We need the piece that ties the cart's push handle to its welded steel frame. Heights are from the floor, widths from the cart's centre plane.

The frame offers two top rails of 30 mm square tube, centred 165 mm to each side, with their tops at 808 mm. Uprights of the same tube stand under their ends. All end flush in one upright plane facing the rear. The handle has two plastic horns. Each has a flat foot from 153 to 202 mm out and from 737 mm up, with two M6 threaded inserts, 12.7 mm deep, at 190 mm out and 752 and 790 mm up.

Staff push or pull with 250 N at 797 mm height, at worst all on one horn. The horns must come off from inside the frame with a hex key. Indoor use, wiped with disinfectant. We build 20 a year.

The job is to carry four screws that lie just outside the rails, so a flat plate across both rail ends is enough. I laser-cut it from 6 mm S235, weld it to the rails and powder coat it with the frame.

It is 404 mm long, which reaches the horns' outer edges at 202 mm, and 66 mm high, from 737 to 803 mm. Its top lies 5 mm under the rails' tops.

The four holes are 6.6 mm. At 190 mm out, a 10 mm screw head clears the rail's side by 5 mm, so the screws go in from the front beside the tube. An M6 x 16 then has 10 mm in the insert.

The handle's bar pulls on a horn at 148 mm out, 42 mm inside the screws, and the horn's foot pries on its outer edge. So the plate bends most at the screws, where two holes leave 52.8 mm of its height and a section modulus of 317 mm³. With 250 N on one side it sees about 250 x 42 / 317 = 33 MPa there. The bar is nearly level with the upper screw, but even if the plate's upper 32 mm took it all, that would be 250 x 42 / 152 = 69 MPa. S235 yields at 235 MPa, so strength does not set the thickness. One plate across both rails also holds the two hole pairs at their distance, which two loose tabs would lose in welding.

The model, in CadQuery:

```python
"""Handle plate, drawn lying down: x is the width from the cart's centre plane, y the height from the floor, and z runs rearward from the rails' ends."""

import cadquery as cq

HORN_BOTTOM = 737
HORN_SCREW_Y = 190
HORN_SCREW_Z = (752, 790)
HANDLE_PLATE, HANDLE_PLATE_THICK = (404, 66), 6
CLEARANCE = {2.5: 2.9, 3: 3.4, 4: 4.5, 5: 5.5, 6: 6.6, 8: 9, 12: 13}


plate = (
    cq.Workplane("XY")
    .center(0, HORN_BOTTOM + HANDLE_PLATE[1] / 2)
    .rect(*HANDLE_PLATE)
    .extrude(HANDLE_PLATE_THICK)
    .edges("|Z")
    .fillet(4)
)
holes = (
    cq.Workplane("XY")
    .pushPoints([(side * HORN_SCREW_Y, z) for side in (-1, 1) for z in HORN_SCREW_Z])
    .circle(CLEARANCE[6] / 2)
    .extrude(HANDLE_PLATE_THICK)
)

result = plate.cut(holes)
```
